- A belt pulley on a robot's wrist shaft must stand at a fixed distance from the bearing beside it. This part keeps that distance.
- Measured from the bearing's outer face, the pulley's face lies at 6.5 mm.
- The shaft is 15.01 mm in diameter up to 5.5 mm, then steps down to 13.98 mm for the pulley.
- The bearing's inner ring is 19 mm across its shoulder. The outer ring and its seal stand still and must not be touched.
- The part turns with the shaft at up to 4,800 rpm.
- It is loaded only when the pulley is pushed home; a set screw then holds the pulley.
- Dry room with belt dust. 150 a year.

A plain sleeve does this. Its length of 6.5 mm puts the pulley in line. Since the shaft's step is at 5.5 mm, the pulley meets the sleeve 1 mm before it could touch the step, so the sleeve alone sets the position.

The bore is 15.1 mm. That is 0.09 mm over the shaft: it slides on by hand, yet stays nearly central at speed. The outside is 18 mm, which keeps it within the inner ring's 19 mm and away from the seal. The wall is 1.45 mm.

Chamfers of 0.3 mm clear burrs and leave a flat ring of about 44 mm² at each end, ample for a push by hand.

It is turned from C45 bar in one setting, so that both faces come out square to the bore. It needs no hardening, because nothing slides on it.

CAD program (build123d, mm):

```python
"""Shaft spacer. The shaft's axis is z; the bearing's outer face lies at z = 73.5, and the pulley's face at z = 80."""

import math
from collections import namedtuple
from build123d import *

FLANGE_X = 150
LEAD = 0.8
PLAY, TIGHT = 0.04, 0.02  # a pilot under its seat; a bearing's press fit
MALE_CONE, FEMALE_CONE = 59, 60  # high-pressure joints seal metal on metal, at the male cone's tip
PITCH = {3: 0.5, 4: 0.7, 5: 0.8, 6: 1, 8: 1.25, 10: 1.5, 12: 1.75, 16: 2, 20: 2.5}
CLEARANCE = {3: 3.4, 4: 4.5, 5: 5.5, 6: 6.6, 8: 9, 10: 11, 12: 13.5, 16: 17.5, 20: 22}
COUNTERBORE = {4: 8, 5: 10, 6: 11, 8: 15, 10: 18, 12: 20, 16: 26, 20: 33}


def up(z, x=0, y=0): return Plane((x, y, z), (1, 0, 0), (0, 0, 1))


def down(z, x=0, y=0): return Plane((x, y, z), (1, 0, 0), (0, 0, -1))


def near(y, x=0, z=0): return Plane((x, y, z), (1, 0, 0), (0, -1, 0))


def far(y, x=0, z=0): return Plane((x, y, z), (1, 0, 0), (0, 1, 0))


def front(x, y=0, z=0): return Plane((x, y, z), (0, 1, 0), (1, 0, 0))


def rear(x, y=0, z=0): return Plane((x, y, z), (0, 1, 0), (-1, 0, 0))


def cone_length(wide, narrow, angle): return (wide - narrow) / 2 / math.tan(math.radians(angle / 2))


def polar(r, angle): return r * math.cos(math.radians(angle)), r * math.sin(math.radians(angle))


def ring(r, count, first=0): return [polar(r, first + 360 * k / count) for k in range(count)]


Holes = namedtuple("Holes", "plane points d depth thread pitch sink ream through flat", defaults=(0, 0, None, False, True, False))
Pocket = namedtuple("Pocket", "plane w h r depth lead cast")  # milled down from its plane; cast: the width that is open already
Facing = namedtuple("Facing", "plane w h rise")  # all that stands above the plane is milled off
Seal = namedtuple("Seal", "plane d")  # a female cone, so wide in its plane


def clear(plane, points, m, depth, sink=0):
    """Clearance holes for screws of size m, counterbored if sink is a depth."""
    return Holes(plane, points, CLEARANCE[m], depth, sink=(COUNTERBORE[m], sink) if sink else None)


def tapped(plane, points, m, depth, through=False, pitch=None):
    pitch = pitch or PITCH[m]
    return Holes(plane, points, round(m - pitch + 0.001, 1), depth, m, pitch, through=through)


def reamed(plane, points, d, depth, through=False):
    return Holes(plane, points, d, depth, ream=True, through=through)


def zero_hole(plane):
    """One of a pair across a joint: a gauge with two pins enters both when the axis stands at zero."""
    return reamed(plane, [(0, 0)], 4, 6)


def seat(plane, d, depth, cast=0, lead=LEAD):
    return Pocket(plane, d, d, d / 2, depth, lead, cast)


def recess(plane, w, h, r, depth, cast=0):
    return Pocket(plane, w, h, r, depth, 0, cast)


def drilled_depth(holes):
    """Full-diameter depth of the drill under a blind thread or reamed hole."""
    return holes.depth + (0 if holes.through else (2 if holes.flat else 3) * holes.pitch + 0.6 * holes.ream)


def outline(points, plane=Plane.XY):
    """A sketch through corners (x, y), or (x, y, radius) where they are rounded."""
    with BuildSketch(plane) as sketch:
        with BuildLine():
            Polyline(*[p[:2] for p in points], close=True)
        make_face()
        for x, y, radius in (p for p in points if len(p) > 2):
            fillet(sketch.vertices().sort_by_distance((x, y, 0))[0], radius)
    return sketch.sketch


def slab(plane, w, h, r=0):
    """A rectangle with round corners, a slot or a circle, on a plane."""
    with BuildSketch(plane) as sketch:
        if w == h == 2 * r:
            Circle(r)
        elif w == 2 * r:
            SlotOverall(h, w, rotation=90)
        else:
            RectangleRounded(w, h, r) if r else Rectangle(w, h)
    return sketch.sketch


def raise_(sketch, plane, height, taper=0, mode=Mode.ADD):
    """Extrudes a sketch along its plane's normal."""
    faces = [f if f.normal_at().dot(plane.z_dir) * height > 0 else -f for f in sketch.faces()]
    extrude(faces, abs(height), taper=taper, mode=mode)


def block(plane, w, h, height, r=0, taper=0, mode=Mode.ADD):
    raise_(slab(plane, w, h, r), plane, height, taper, mode)


def spun(profile, plane=Plane.XY, mode=Mode.ADD):
    """Revolves a half section (radius, height) about a plane's normal."""
    revolve(outline(profile, Plane(plane.origin, plane.x_dir, -plane.y_dir)), Axis(plane.origin, plane.z_dir), mode=mode)


def turned(outer, inner=None):
    """The closed half section of a turned piece: outside and bore, both with z rising."""
    return outer + (inner or [(0, outer[0][1]), (0, outer[-1][1])])[::-1]


def steps(z, *lengths, edge=0.5, bore=False):
    """A stepped profile from z up through (diameter, to z) lengths; ends and outer corners are chamfered."""
    way, points = (1 if bore else -1), []
    for k, (d, to) in enumerate(lengths):
        r = d / 2
        cut = [edge > 0 and (not 0 <= j < len(lengths) or way * (lengths[j][0] - d) > 2 * edge) for j in (k - 1, k + 1)]
        points += ([(r + way * edge, z), (r, z + edge)] if cut[0] else [(r, z)]) + ([(r, to - edge), (r + way * edge, to)] if cut[1] else [(r, to)])
        z = to
    return points


def seal_lead_in(d, z, way, less=3.5, angle=25):
    """The corners of the cone over which a lip seal slides onto a track of diameter d; its thin end lies at z, and points one way or the other."""
    return [(d / 2, z - way * cone_length(d, d - less, 2 * angle)), ((d - less) / 2, z)][::way]


def mouths(holes, below=0):
    return [holes.plane.location * Pos(x, y, -below) for x, y in holes.points]


def machine(*features):
    """Cuts facings, pockets, cones and holes out of the piece being built."""
    for f in features:
        if isinstance(f, Facing):
            block(f.plane, f.w, f.h, f.rise, mode=Mode.SUBTRACT)
        elif isinstance(f, Seal):
            spun([(0, 0), (f.d / 2, 0), (0, -cone_length(f.d, 0, FEMALE_CONE))], f.plane, Mode.SUBTRACT)
        elif isinstance(f, Pocket) and f.lead:
            spun([(0, 0), (f.r + f.lead, 0), (f.r, -f.lead), (f.r, -f.depth), (0, -f.depth)], f.plane, Mode.SUBTRACT)
        elif isinstance(f, Pocket):
            block(f.plane, f.w, f.h, -f.depth, f.r, mode=Mode.SUBTRACT)
        else:
            r, mouth, deep = f.d / 2 - 0.1 * f.ream, (f.thread or f.d) / 2, drilled_depth(f)
            shape = [(0, 0), (mouth, 0), (mouth, -f.depth)]
            if f.sink:  # a counterbore (diameter, depth), or a countersink (diameter, 0)
                wide, low = f.sink[0] / 2, f.sink[1]
                shape[1:2] = [(wide, 0), (wide, -low), (r, -low)] if low else [(wide, 0), (r, r - wide)]
            if not f.through:
                shape += [(r, -f.depth)] * (mouth > r) + [(r, -deep)] * (deep > f.depth)
            shape.append((0, -deep - (0 if f.through or f.flat else 0.6 * r)))
            with Locations(*mouths(f)):
                add(Solid.revolve(outline(shape, Plane.XZ).face(), 360, Axis.Z), mode=Mode.SUBTRACT)


SWING_PIPE_D, SWING_PIPE_BORE, SWING_PIPE_L, SWING_PIPE_BOLTS = 60, 52, 156, ring(42, 4, 45)
Motor = namedtuple("Motor", "square flange pilot pilot_h circle screw stator brake cap_d cap shaft neck neck_l length end_screw")
LARGE = Motor(130, 16, 110, 5, 145, 8, 175, 50, 92, 62, 24, 28, 48, 70, 8)  # 5 kW
SMALL = Motor(80, 10, 70, 3, 90, 5, 82, 28, 52, 25, 14, 17, 14, 28, 5)  # 750 W
SWING_MODULE = 2
SWING_TEETH = (24, 96)
CENTRE_GEAR_Z, CENTRE_GEAR_W, CENTRE_GEAR_BOLTS, CENTRE_PILOT = 23, 18, ring(54, 6), 76
ROLL_MODULE = 1.5
ROLL_TEETH = (34, 68)
ROLL_GEAR_W = 15
ROLL_GEAR_BOLTS = ring(27, 6)
ROLL_GEAR_PILOT = 44
WAVE_FLANGE_T = 12
WAVE_BODY = 96
WAVE_OUT = 72
WAVE_L = 40
WAVE_BOLTS, WAVE_OUT_BOLTS = ring(55, 8, 22.5), ring(24, 8, 22.5)
THIN_BEARING, SHAFT_BEARING = (90, 115, 13), (15, 28, 7)  # 61818, 6902
FLOAT = 0.5  # a thin bearing's outer ring slides into a seat that leaves so much room, and is bonded where it comes to lie
ROLL_SEAL = (32, 42, 5)
WRIST_SEAL = (95, 115, 7)
GEAR_ROOM_Z = 49
PAD_Y = -302
RAIL_TOP = 244
OUTRIGGER_Z = 266
ROLL_PIPE_D, ROLL_PIPE_BORE, ROLL_PIPE_L, ROLL_PIPE_BOLTS = 32, 25, 110, ring(22, 4, 45)
BOSS_Y = 52
WRIST_SEAL_Y = BOSS_Y + 1
TINE_BEARING_Y = WRIST_SEAL_Y + WRIST_SEAL[2] + FLOAT
BELT_Y = 80
PULLEY_W = 14
WRIST_HALF = 50
WRIST_NOSE = 90
WRIST_D = 128
TRUNNION_PILOT = 64
TRUNNION_BOLTS = ring(38, 6, 30)
MITRE_BACK = 34
TOOL_BOLTS, TOOL_DOWEL, TOOL_PILOT, TOOL_D, ADAPTER_T = ring(50, 6, 30), [(50, 0)], 63, 118, 14  # ISO 9409-1-100-6-M8
BRACKET_DOWELS, HEAD_DOWEL = [(37, 12), (37, -37)], (6, 16)  # two locate the bracket on the adapter, two the valve on the bracket
Turned = namedtuple("Turned", "outer inner holes", defaults=(None, ()))


def tip_d(module, teeth): return module * (teeth + 2)


PINION_L, PINION_W = 36, 26
TRUNNION_END = TINE_BEARING_Y + THIN_BEARING[2]
SHAFT_INNER, SHAFT_END = MITRE_BACK + 2, BELT_Y + PULLEY_W
TWIST_OUT_X = WRIST_NOSE + WAVE_L
STUD_L, ELBOW_STUD_L, STUD_THREADS, CARRIER_Y, CARRIER_T = 130, 114, (22, 20), -356, 8
SHAFT_SEAT, SHAFT_FLOAT = SHAFT_BEARING[1] + TIGHT, 0.1  # the twist shaft's outer rings slide in the trunnion; the inner rings are pressed
TURNED = {  # the tracks of lip seals are hardened and plunge ground, as DIN 3760 asks
    "Swing pipe": Turned(steps(-6, (100, 0), (SWING_PIPE_D - PLAY, SWING_PIPE_L))[:-2] + seal_lead_in(SWING_PIPE_D - PLAY, SWING_PIPE_L, 1), steps(-6, (SWING_PIPE_BORE, SWING_PIPE_L), edge=1, bore=True),
                         [clear(down(-6), SWING_PIPE_BOLTS, 5, 6)]),
    "Centre gear": Turned(steps(0, (tip_d(SWING_MODULE, SWING_TEETH[1]), CENTRE_GEAR_W), (96, GEAR_ROOM_Z - CENTRE_GEAR_Z), (THIN_BEARING[0] + TIGHT, GEAR_ROOM_Z - CENTRE_GEAR_Z + THIN_BEARING[2])),
                          steps(0, (CENTRE_PILOT, GEAR_ROOM_Z - CENTRE_GEAR_Z + THIN_BEARING[2]), bore=True), [clear(up(CENTRE_GEAR_W), CENTRE_GEAR_BOLTS, 6, CENTRE_GEAR_W)]),
    "Swing pinion": Turned(steps(0, (40, PINION_L - PINION_W), (tip_d(SWING_MODULE, SWING_TEETH[0]), PINION_L)), steps(0, (LARGE.shaft, PINION_L), bore=True)),
    "Roll pinion": Turned(steps(0, (tip_d(ROLL_MODULE, ROLL_TEETH[0]), ROLL_GEAR_W)), steps(0, (SMALL.shaft, ROLL_GEAR_W), bore=True)),
    "Roll wheel": Turned(steps(0, (tip_d(ROLL_MODULE, ROLL_TEETH[1]), ROLL_GEAR_W)),
                         steps(0, (ROLL_SEAL[1], ROLL_SEAL[2]), (36, ROLL_GEAR_W - 4), (ROLL_GEAR_PILOT, ROLL_GEAR_W), bore=True), [clear(down(0), ROLL_GEAR_BOLTS, 4, ROLL_GEAR_W, 5)]),
    "Roll pipe": Turned(steps(-4, (54, 0), (ROLL_PIPE_D - PLAY, 28))[:-2] + seal_lead_in(ROLL_PIPE_D - PLAY, 28, 1, 3) + [((ROLL_PIPE_D - PLAY - 3) / 2, ROLL_PIPE_L)],
                        steps(-4, (ROLL_PIPE_BORE, ROLL_PIPE_L), edge=1, bore=True), [clear(down(-4), ROLL_PIPE_BOLTS, 4, 4)]),
    "Trunnion": Turned(steps(SHAFT_INNER, (40, WRIST_HALF - 5), (TRUNNION_PILOT - PLAY, WRIST_HALF), (WRIST_SEAL[0], TINE_BEARING_Y))[:-4] + seal_lead_in(WRIST_SEAL[0], WRIST_HALF, -1, angle=28)
                       + steps(WRIST_HALF, (WRIST_SEAL[0], TINE_BEARING_Y), (THIN_BEARING[0] + TIGHT, TRUNNION_END))[2:],
                       steps(SHAFT_INNER, (SHAFT_SEAT, SHAFT_INNER + SHAFT_BEARING[2]), (24, TRUNNION_END - SHAFT_BEARING[2] - SHAFT_FLOAT), (SHAFT_SEAT, TRUNNION_END), bore=True),
                       [clear(up(TRUNNION_END), TRUNNION_BOLTS, 5, TRUNNION_END - WRIST_HALF)]),
    "Twist shaft": Turned(steps(15, (SMALL.shaft - 0.02, MITRE_BACK), (18, SHAFT_INNER), (SHAFT_BEARING[0] + TIGHT / 2, SHAFT_INNER + SHAFT_BEARING[2] + 1),
                                (SHAFT_BEARING[0] - 0.3, TRUNNION_END - SHAFT_BEARING[2] - 0.5), (SHAFT_BEARING[0] + TIGHT / 2, BELT_Y - 1), (SMALL.shaft - 0.02, SHAFT_END), edge=0.6)),
    "Shaft spacer": Turned(steps(TRUNNION_END, (18, BELT_Y), edge=0.3), steps(TRUNNION_END, (SHAFT_BEARING[0] + 0.1, BELT_Y), edge=0.3, bore=True)),
    "Wrist nose": Turned(steps(WRIST_NOSE + WAVE_FLANGE_T, (WRIST_D, 110), (125, 118), (122, TWIST_OUT_X - 4), edge=1), steps(WRIST_NOSE + WAVE_FLANGE_T, (WAVE_BODY + 0.2, TWIST_OUT_X - 4), bore=True),
                         [clear(up(TWIST_OUT_X - 4), WAVE_BOLTS, 5, TWIST_OUT_X - 4 - WRIST_NOSE - WAVE_FLANGE_T)._replace(sink=(9.5, 14)),
                          zero_hole(rear(-62.5, 0, 114))]),
    "Tool flange": Turned(steps(TWIST_OUT_X - 2, (TOOL_D, FLANGE_X), edge=1), steps(TWIST_OUT_X - 2, (WAVE_OUT, TWIST_OUT_X), (30, TWIST_OUT_X + 8), (TOOL_PILOT, FLANGE_X), bore=True),
                          [clear(up(TWIST_OUT_X + 8), WAVE_OUT_BOLTS, 6, 8), tapped(up(FLANGE_X), TOOL_BOLTS, 8, 14), reamed(up(FLANGE_X), TOOL_DOWEL, 8, 10),
                           zero_hole(rear(-TOOL_D / 2, 0, FLANGE_X - 14))]),
    "Tool adapter": Turned(steps(FLANGE_X - 5, (TOOL_PILOT - PLAY, FLANGE_X), (TOOL_D - 2, FLANGE_X + ADAPTER_T), edge=1), None,
                           [clear(up(FLANGE_X + ADAPTER_T), TOOL_BOLTS, 8, ADAPTER_T), reamed(up(FLANGE_X + ADAPTER_T), TOOL_DOWEL, 8, ADAPTER_T, True),
                            reamed(up(FLANGE_X + ADAPTER_T), BRACKET_DOWELS, HEAD_DOWEL[0], HEAD_DOWEL[1] / 2 + 1)]),
    "Carrier post": Turned(steps(0, (25, PAD_Y - CARRIER_Y - CARRIER_T)), steps(0, (CLEARANCE[8], PAD_Y - CARRIER_Y - CARRIER_T), bore=True)),
    "Outrigger post": Turned(steps(0, (30, OUTRIGGER_Z - RAIL_TOP)), steps(0, (CLEARANCE[8], OUTRIGGER_Z - RAIL_TOP), bore=True)),
    **{name: Turned(steps(-STUD_THREADS[0], (12, -3), (9.4, 0), (20, length), (9.4, length + 3), (12, length + STUD_THREADS[1]), edge=1.2))
       for name, length in (("Shoulder stud", STUD_L), ("Elbow stud", ELBOW_STUD_L))},
}
WEEP_D = 2
VALVE_FOOT = -209
VALVE_THREAD = 20
HEAD_THREAD = 16
NUT_THREAD = 20
SEAT_Z = -181.5
SEAT_L = 4
LINER_D, LINER_BORE, NOZZLE_BORE = 10, 3.2, 10.1  # a length of drawn high-pressure tube, bonded into the nozzle tube, holds the water and both cones
HEAD_TIP, HEAD_MOUTH, HEAD_ROOT = 5, 7, 8  # cones of seat and orifice: the water pushes on a tip with 8 kN, and 60 N m seal it
HEAD_CONE, HEAD_SUNK, HEAD_SEAT = cone_length(HEAD_ROOT, HEAD_TIP, MALE_CONE), cone_length(HEAD_MOUTH, HEAD_TIP, FEMALE_CONE), cone_length(HEAD_MOUTH, LINER_BORE, FEMALE_CONE)
SEAT_TOP = SEAT_Z + HEAD_SUNK
SEAT_LOW = SEAT_TOP - 2 * HEAD_CONE - SEAT_L
MIXER_TOP, MIXER_FLOOR, MIXER_LOW, MIXER_END = -398, -421, -449, -463
CHAMBER_D = 6
ORIFICE_FLANGE = (12, 3)
ORIFICE_TOP = MIXER_FLOOR + ORIFICE_FLANGE[1] + HEAD_CONE
NOZZLE_LOW, NOZZLE_TOP, NOZZLE_FLOOR = ORIFICE_TOP - HEAD_SUNK, SEAT_Z - 1.5, SEAT_LOW + HEAD_SUNK
NOZZLE_THREADS = (NOZZLE_LOW + 3, MIXER_TOP - 2), (VALVE_FOOT + 2, NOZZLE_TOP - 4)  # the shoulders stay 1 clear, so that orifice and seat take the load
NUT_LOW = -474
NUT_D = 28
DISC_LOW = -494
JET_Z = -521
FOCUS_D = 7.14
FOCUS_L = 76
GARNET_RISE = 40  # the garnet inlet rises toward the front
GARNET = Plane(Pos(0, 0, -437) * Rot(0, -GARNET_RISE, 0) * front(18).location)
GARNET_CUTS = [seat(GARNET.offset(8), 11, 8, lead=0), tapped(GARNET, [(0, 0)], 6, 8), Holes(GARNET, [(0, 0)], 3.5, 18, through=False)]


def flats(d, across, z, length): return [recess(side(way * d / 2, 0, z), 2 * d, length, 5.5, (d - across) / 2) for side, way in ((near, -1), (far, 1))]


def weeps(plane, points, depth=6): return Holes(plane, points, WEEP_D, depth)  # they let a leak out before it loads a thread


MIXER_CUTS = [*flats(32, 27, MIXER_TOP - 9, 14), weeps(far(16), [(0, -MIXER_FLOOR - 1.5)], 9)]
TURNED |= {
    "Nozzle tube": Turned(steps(NOZZLE_LOW, (14, NOZZLE_THREADS[0][0]), (HEAD_THREAD, NOZZLE_THREADS[0][1]), (13.6, MIXER_TOP + 1), (22, VALVE_FOOT - 1),
                                (17.6, NOZZLE_THREADS[1][0]), (VALVE_THREAD, NOZZLE_THREADS[1][1]), (18, NOZZLE_TOP), edge=1),
                          steps(NOZZLE_LOW, (NOZZLE_BORE, NOZZLE_TOP), edge=0.3, bore=True), flats(22, 19, MIXER_TOP + 12, 16)),
    "Nozzle liner": Turned(steps(NOZZLE_LOW, (LINER_D, NOZZLE_FLOOR), edge=0.3),
                           [(HEAD_MOUTH / 2, NOZZLE_LOW), (LINER_BORE / 2, NOZZLE_LOW + HEAD_SEAT), (LINER_BORE / 2, NOZZLE_FLOOR - HEAD_SEAT), (HEAD_MOUTH / 2, NOZZLE_FLOOR)]),
    "Mixing body": Turned(steps(MIXER_END, (NUT_THREAD, MIXER_LOW - 3), (17.6, MIXER_LOW), (32, MIXER_TOP), edge=1),
                          steps(MIXER_END, (FOCUS_D + 0.03, JET_Z + FOCUS_L), (CHAMBER_D, MIXER_FLOOR), (14.5, MIXER_FLOOR + 2.5), (HEAD_THREAD, MIXER_TOP), edge=0, bore=True), GARNET_CUTS + MIXER_CUTS),
    "Nozzle nut": Turned(steps(NUT_LOW - 10, (16.6, NUT_LOW - 6), (16, NUT_LOW), (NUT_D, MIXER_LOW - 1), edge=0.8),
                         steps(NUT_LOW - 10, (7.5, MIXER_END - 4), (18.5, MIXER_END - 1.5), (NUT_THREAD, MIXER_LOW - 1), edge=0, bore=True)),
    "Splash disc": Turned([(48, DISC_LOW), (48, DISC_LOW + 2), (11, DISC_LOW + 9), (11, NUT_LOW - 0.5), (10.5, NUT_LOW)],
                          steps(DISC_LOW, (17, NUT_LOW - 5.9), (16, NUT_LOW), edge=0, bore=True)),  # polyurethane of 95 Shore A, it stretches over the nut's barb by hand
}
name = "Shaft spacer"

size = TURNED[name]
with BuildPart() as piece:
    spun(turned(size.outer, size.inner))
    machine(*size.holes)

result = piece.part
```
